- Clear right side of a bench cabinet in which a motor-driven arm moves. No finger may get in.
- Datum: the cabinet's front bottom corner; y runs back, z up.
- Frame opening: y 20 to 600, z 20 to 760. Gaskets in the frame take a 3 mm pane, 4 mm deep. Solid connectors fill the frame's corners.
- A drive housing passes out through this side: y 450 to 598.5, z 50 to 341. A guard on top of it fills y 551.5 to 598.5, up to z 432. Sheets on the housing's front and top stand 1.5 mm proud in places. A fixed bar just inside the wall already closes the space under the housing.
- A ledge 1.5 mm thick runs along the housing's front, y 440 to 450, top at z 146. A 5 mm hose passes at y 443.5, z 76.
- Two 3 mm leads pass at y 490, z 430 in a split grommet for a 16 mm hole.
- The wall is lowered in from above with the housing and its guard already in place; ledge, hose and leads are fitted afterwards.
- Wet laboratory, wiped daily; knocks from outside. 30 a year.

The pane must close tightly round a housing that is there first. A stepped notch, open at the bottom rear corner, lets it come down over housing and guard and leaves 1.5 to 3 mm in front of and above them.

I rout it from 3 mm polycarbonate, which stands knocks at notches and slits where acrylic would crack. At 30 a year a router program needs no tool. The notch's corners have a 3.5 mm radius, which a 7 mm cutter can leave.

The sheet is 587 x 747 mm, so it laps 3.5 mm into each 4 mm groove. Its corners are cut off by 8 mm to clear the frame's connectors.

Two slits, 7 mm high, run 10 mm forward from the notch's edge. One passes the ledge and the other the hose, with 1 mm above and below the hose, and neither admits a finger. The leads have a 16 mm hole of their own for the grommet.

The part in CadQuery (millimetres):

```python
"""Right wall, drawn flat: x runs back, y up and z outward. The origin is the middle of the frame opening, 310 behind and 390 above the cabinet's front bottom corner."""

import cadquery as cq


def size(span):
    return span[1] - span[0]


SHEET = 1.5
CAB_D = 620
CAB_H = 780
PROFILE = 20
POST_L = CAB_H - 2 * PROFILE
DEPTH_RAIL_L = CAB_D - 2 * PROFILE
PANE = 3
PANE_LAP = 3.5
PANE_CORNER = 8
WALL_NOTCHES, NOTCH_R = [((447, CAB_D), 344), ((549, CAB_D), 434)], 3.5  # span and height: the right wall closes to within 3 of the housing and the chain guard
WALL_SLIT, WALL_LEAD_Z, RINSE_HOSE_AT = (10, 7), 430, (443.5, 76)  # the ledge and the rinse hose pass a slit each, the probes' leads a grommet; no finger does
LEDGE_TOP = 146
LEAD_POST_Y = 490
LEAD_HOLE_D = 16


def pane(width, height):
    """A pane for an opening; its corners clear the frame's connectors."""
    return (
        cq.Workplane("XY")
        .box(width + 2 * PANE_LAP, height + 2 * PANE_LAP, PANE, centered=(True, True, False))
        .edges("|Z")
        .chamfer(PANE_CORNER)
    )


wall = pane(DEPTH_RAIL_L, POST_L)
for span, height in WALL_NOTCHES:
    notch = cq.Workplane("XY").box(size(span), height, PANE, centered=False)
    wall = wall.cut(notch.translate((span[0] - CAB_D / 2, -CAB_H / 2, 0)))

inner_x, inner_y = DEPTH_RAIL_L / 2 - PANE_CORNER, POST_L / 2
wall = (
    wall.edges("|Z")
    .edges(cq.selectors.BoxSelector((-inner_x, -inner_y, 0), (inner_x, inner_y, PANE)))
    .fillet(NOTCH_R)
)

slits = (
    cq.Workplane("XY")
    .pushPoints([(WALL_NOTCHES[0][0][0] - CAB_D / 2, z - CAB_H / 2) for z in (RINSE_HOSE_AT[1], LEDGE_TOP - SHEET / 2)])
    .slot2D(2 * WALL_SLIT[0], WALL_SLIT[1])
    .extrude(PANE)
)
lead_hole = (
    cq.Workplane("XY")
    .center(LEAD_POST_Y - CAB_D / 2, WALL_LEAD_Z - CAB_H / 2)
    .circle(LEAD_HOLE_D / 2)
    .extrude(PANE)
)

result = wall.cut(slits).cut(lead_hole)
```
